Join a robot's turning forearm hub to its wrist, 287 mm further on. The hub's face, the datum, has a Ø70 bore 4 mm deep and eight M6 threads on a 97 mm circle; the wrist's root has a Ø62 bore, 11.5 mm deep, and eight M5 threads on 84 mm. A 10 mm rubber disc that grips the leads lies at the bottom of that bore, and the part must squeeze it to 8 mm. A Ø5 pin on each circle, midway between two screws, sets the angle; the two are in line, and the front one is fixed in the wrist. The hub turns in a fixed drum, 117 mm across, which ends 0.5 mm short of the datum face. Neither joint can be screwed from inside or from the far side. Four leads, up to 6.5 mm thick, lie inside in loose turns 42 mm across and must move freely as the joint twists. At rest the datum face sees about 170 N m of bending, in a hard stop about three times that, with up to 137 N m of torque. The weight counts at two joints behind. Splash occurs; 300 a year.

A round tube suits bending from any side, since the forearm rolls. It is sand-cast in A356 round one core, with pilots and flange faces turned.

The bore is 56 mm, which leaves 7 mm round the leads' turns. With 8 mm walls the outside is 72 mm. In a hard stop, 510 N m on 23,200 mm³ gives 22 MPa, so the wall is set by stiffness and casting more than strength.

Both flanges are 10 mm thick, and the screws go in from between them. At the front the tube's 74.8 mm neck just clears the M5 heads. At the rear the tube flares out to its flange to carry the larger moment, which would bury the M6 heads. Eight milled scallops, 15 mm wide, make room for them; their floors lie at 43 mm radius, 0.5 mm under the heads.

Short pilots, 3.5 mm long, centre each end. The front one also leaves the rubber disc its 8 mm. The part is tumbled to take the edges off the scallops, then painted with the pilots, flange faces, screw seats and pin holes masked: a pilot has only about 0.02 mm of play a side, less than a coat of paint. The flange faces have no groove or gasket, and bare metal on metal would let splash creep in to the leads. So each face gets a closed ring of anaerobic flange sealant at assembly, between the pilot and the screw holes, where at least 7 mm of bare face is free. It cures to a thin film and still lets the faces meet, so the length and the screws' grip stay as they are. Whenever a joint is opened, the old film is cleaned off and a new ring laid.

The model, in CadQuery:

```python
"""Forearm tube. x runs along its axis toward the wrist; the hub's face, the datum, lies at x = 277."""

import math
import cadquery as cq

LEAD = 0.5  # lead-in chamfer
EDGE = 0.4  # the break on cut edges that a hand meets
PLAY = 0.04  # comes off the diameter of a pilot
CLEARANCE = {3: 3.4, 4: 4.5, 5: 5.5, 6: 6.6, 8: 9, 10: 11, 16: 18}


def polar(radius, angle):
    return radius * math.cos(math.radians(angle)), radius * math.sin(math.radians(angle))


def ring(circle, count, start=0):
    return [polar(circle / 2, start + 360 * k / count) for k in range(count)]


def drill(x, spots, d, depth):
    """Round holes along the axis, from x; a negative depth runs toward the hub."""
    return cq.Workplane("YZ", origin=(x, 0, 0)).pushPoints(spots).circle(d / 2).extrude(depth)


DRUM_RADIUS = 58.5
HUB_END = 277
REAR_SPIGOT, FRONT_SPIGOT, SPIGOT_LENGTH = 70, 62, 3.5  # of the forearm tube
FOREARM_SCREWS, ROOT_SCREWS = ring(97, 8, 22.5), ring(84, 8, 22.5)
FOREARM_DOWEL, ROOT_DOWEL = ring(97, 1), ring(84, 1)
TUBE_RADIUS, TUBE_WALL, TUBE_FLANGE, TUBE_END = 36, 8, 10, 564
ROOT_RADIUS, REAR_FLARE, FRONT_FLARE = 48, 54, 37.4
SCALLOP, SCALLOP_FLOOR, SCALLOP_CORNER = (24, 15), 43, 2.5  # the pockets of the screw heads in the rear flare

rear, ahead = HUB_END + TUBE_FLANGE, TUBE_END - TUBE_FLANGE
first, last = HUB_END - SPIGOT_LENGTH, TUBE_END + SPIGOT_LENGTH
bore = TUBE_RADIUS - TUBE_WALL
rear_pilot, front_pilot = (REAR_SPIGOT - PLAY) / 2, (FRONT_SPIGOT - PLAY) / 2

# the rear flare is an arc that runs out tangent to the tube
flare_length, flare_rise = 37, REAR_FLARE - TUBE_RADIUS
flare_radius = (flare_length**2 + flare_rise**2) / (2 * flare_rise)
half_angle = math.atan2(flare_rise, flare_length)
flare_middle = (
    rear + 42 - flare_radius * math.sin(half_angle),
    TUBE_RADIUS + flare_radius * (1 - math.cos(half_angle)),
)

tube = (
    cq.Workplane("XY")
    .moveTo(first, bore)
    # pilot and flange face, which is sealed with a film of flange sealant at assembly
    .lineTo(first, rear_pilot - LEAD)
    .lineTo(first + LEAD, rear_pilot)
    .lineTo(HUB_END, rear_pilot)
    .lineTo(HUB_END, DRUM_RADIUS - EDGE)
    .lineTo(HUB_END + EDGE, DRUM_RADIUS)
    .lineTo(rear + 2, DRUM_RADIUS)
    .lineTo(rear + 5, REAR_FLARE)
    .threePointArc(flare_middle, (rear + 42, TUBE_RADIUS))
    .lineTo(ahead - 12, TUBE_RADIUS)
    .tangentArcPoint((ahead - 3, FRONT_FLARE), relative=False)
    # seat of the front screws' heads
    .lineTo(ahead, FRONT_FLARE)
    .lineTo(ahead, ROOT_RADIUS - EDGE)
    .lineTo(ahead + EDGE, ROOT_RADIUS)
    .lineTo(TUBE_END - EDGE, ROOT_RADIUS)
    .lineTo(TUBE_END, ROOT_RADIUS - EDGE)
    .lineTo(TUBE_END, front_pilot)
    .lineTo(last - LEAD, front_pilot)
    .lineTo(last, front_pilot - LEAD)
    .lineTo(last, bore)
    .close()
    .revolve(360, (0, 0, 0), (1, 0, 0))
)

scallop = (
    cq.Workplane("XY")
    .box(*SCALLOP, DRUM_RADIUS, centered=(False, True, False))
    .edges("|Z")
    .fillet(SCALLOP_CORNER)
    .translate((rear, 0, SCALLOP_FLOOR))
)
for k in range(8):
    tube = tube.cut(scallop.rotate((0, 0, 0), (1, 0, 0), 22.5 + 45 * k))

tube = (
    tube.cut(drill(HUB_END, FOREARM_SCREWS, CLEARANCE[6], TUBE_FLANGE))
    # the blind reamed hole is drilled one millimetre deeper
    .cut(drill(HUB_END, FOREARM_DOWEL, 5, 8).union(drill(HUB_END, FOREARM_DOWEL, 5 - 0.2, 8 + 1)))
    .cut(drill(TUBE_END, ROOT_SCREWS, CLEARANCE[5], -TUBE_FLANGE))
    .cut(drill(TUBE_END, ROOT_DOWEL, 5, -TUBE_FLANGE))
)

result = tube
```
